Radio noise leaks through the gap between an optical module and its cage, so the floor and the roof of each port need a row of grounding contacts just inside the mouth, which makes 400,000 rows a year for 100,000 two-port cages. The row goes on the front edge of a sheet wall 0.25 mm thick; with y measured from the front of the surrounding flange, that edge is at 0.75, the flange's lip ends at 0.6, and its seat faces the wall's outer side at a distance of 0.2, opening rearward at 1.5 degrees as far as 2 or more, and should be grounded too. The port is 18.7 wide, and the module slides in from the front with 0 to 0.4 of room over the wall, many times, at -40 to 85 °C.

Contact must hold at a gap of 0.4 and survive a gap of almost nothing, so the fingers are shallow bows in thin foil: phosphor bronze, 0.05 thick, nickel plated. The fitted bow's crest stands 0.47 off the wall. Its radius of 6.3 keeps the strain to 0.025 / 6.3 = 0.4 % when a module presses it flat, which hard bronze can spring back from.

Six fingers, each 2.5 wide, touch separately, so an uneven module still meets most of them. Their rear ends are free and slide along the wall as the bows flatten. In front they join in one band, which gives a flat place for spot welds.

The band wraps the wall's edge in a round hem, which leads the module in. Outside, the hem flares out to the flange's seat, to ground it. A flare that only reached the seat would touch it without pressing, and wouldn't reliably ground it. So the program draws the strip free, before it is fitted: the flare is bent 6 degrees further out than it will sit, which sets its free end 0.1 beyond the seat, and the fingers 0.5 degrees further towards the wall, so that their tips press on it. A fixture must hold the tips off the wall while the strip slides on. A progressive die stamps and folds the strip before plating.

CAD program (CadQuery, mm):

```python
"""Long spring."""

from math import radians, tan
import cadquery as cq

T = 0.25  # cage sheet
FRONT_Y = 0.75
PLAY, CORNER = 0.05, 0.15  # between the wall and the hem's outer side; punched corners
DRAFT = 1.5
LIP = 0.6
SEAT_GAP = 0.2  # room for the finger strips' sprung hems
FOIL, HEM_R, HEM_END_Y = 0.05, 0.1, 1.9
FLARE_Y = 0.9
FLARE_R = 0.5
FLARE_PRELOAD = 6  # degrees further out than the flare sits, so that it presses on the flange
BOW_Y, BOW_H, BOW_R = (2, 6.9), 0.63, 6.3  # gentle enough to spring back when pressed flat
BOW_PRELOAD = 0.5  # degrees further towards the wall than the fingers sit, so that their tips press on it
LONG_FINGERS = (6, 2.85)
FINGER_SLIT, SLIT_Y = 0.35, 1.6


def strip(points, thickness, radii):
    """Section of a bent strip, from the corners of its middle line and its inside radii."""
    points = [cq.Vector(*p) for p in points]
    ways = [(q - p).normalized() for p, q in zip(points, points[1:])]
    normals = [cq.Vector(-w.y, w.x) * (thickness / 2) for w in ways]

    # ends of the straight runs, each with its offset to the strip's face
    stops = [(points[0], normals[0])]
    for i, r in enumerate(radii):
        setback = (r + thickness / 2) * tan(ways[i].getAngle(ways[i + 1]) / 2)
        stops.append((points[i + 1] - ways[i] * setback, normals[i]))
        stops.append((points[i + 1] + ways[i + 1] * setback, normals[i + 1]))
    stops.append((points[-1], normals[-1]))

    left = [p + n for p, n in stops]
    right = [p - n for p, n in reversed(stops)]
    section = cq.Workplane("YZ").moveTo(left[0].x, left[0].y)
    for side, turn in ((left, right[0]), (right, None)):
        for a, b in zip(side[1:-1:2], side[2:-1:2]):
            section = section.lineTo(a.x, a.y).tangentArcPoint(b, relative=False)
        section = section.lineTo(side[-1].x, side[-1].y)
        if turn is not None:
            section = section.lineTo(turn.x, turn.y)
    return section.close()


def turned(point, root, angle):
    """The point (y, z), turned about a root by so many degrees, from y towards -z."""
    root = cq.Vector(*root)
    arm = cq.Vector(*point) - root
    way = arm + cq.Vector(arm.y, -arm.x) * tan(radians(angle))
    end = root + way.normalized() * arm.Length
    return end.x, end.y


def finger_strip(fingers, pitch, wall=T):
    """Bowed fingers, hemmed round the front edge of a wall whose middle is z = 0, drawn free. The hem's flare leads it on and presses on the flange's seat."""
    face, nose = (wall + FOIL) / 2, FRONT_Y - HEM_R - FOIL / 2
    seat = (wall - FOIL) / 2 + SEAT_GAP + (HEM_END_Y - LIP) * tan(radians(DRAFT))
    flare_root, bow_root = (FLARE_Y, -face - PLAY), (BOW_Y[0], face)
    points = [
        turned((HEM_END_Y, -seat), flare_root, FLARE_PRELOAD),
        flare_root,
        (nose, -face - PLAY),
        (nose, face),
        bow_root,
        turned((sum(BOW_Y) / 2, face + BOW_H), bow_root, BOW_PRELOAD),
        turned((BOW_Y[1], face), bow_root, BOW_PRELOAD),
    ]
    radii = [FLARE_R, HEM_R, HEM_R, BOW_R, BOW_R]
    width = fingers * pitch - FINGER_SLIT
    spring = strip(points, FOIL, radii).extrude(width / 2, both=True)
    slits = (
        cq.Workplane("XY", origin=(0, SLIT_Y + BOW_Y[1] / 2, 0))
        .rarray(pitch, 1, fingers - 1, 1)
        .rect(FINGER_SLIT, BOW_Y[1])
        .extrude(2 * BOW_H)
        .edges("|Z")
        .fillet(CORNER)
    )
    return spring.cut(slits)


result = finger_strip(*LONG_FINGERS)
```
